On each drive axle of a wheeled reception robot, two 6901 ball bearings (12 x 24 x 6 mm) stand with their facing sides 12 mm apart, their outer rings against housing shoulders that are also 12 mm apart. A part is needed between them to pass the clamping force of the M5 wheel screw, up to 5 kN, from one inner ring to the other without loading the balls. It goes over an 11.98 mm axle and turns with it at 120 rpm inside a 20 mm housing bore; the inner rings are about 15.8 mm across outside, and 120 parts are needed a year.

The force has to stay in the inner rings, so this is a plain sleeve that touches nothing else. Its length is 12 mm, equal to the distance between the housing shoulders. If it were shorter, the screw would draw the inner rings together and squeeze the balls. The ends are therefore faced to length after turning.

The outside is 15 mm, just inside the rim of the inner rings and 2.5 mm clear of the housing all round. The 12.2 mm bore slides over the axle with about 0.1 mm a side.

That leaves a 1.4 mm wall with 60 mm² of section. At 5 kN it sees 84 MPa, which C45 carries easily. The sleeve is turned and drilled from bar, then blackened.

CAD program (OpenSCAD, mm):

```openscad
// Axle spacer. Carries the wheel screw's force from inner ring to inner ring, past the balls.

$fn = 96;

AXLE_BLOCK_L = 50;
AXLE_BEARING = [12, 24, 6];
AXLE_SHOULDER = 26;
AXLE_COLLAR = 15;
SPACER_L = AXLE_BLOCK_L - AXLE_SHOULDER - 2 * AXLE_BEARING[2];
eps = 0.01;

module spacer() {
    difference() {
        cylinder(h = SPACER_L, r = AXLE_COLLAR / 2);
        translate([0, 0, -eps])
            cylinder(h = SPACER_L + 2 * eps, r = AXLE_BEARING[0] / 2 + 0.1);
    }
}

spacer();
```
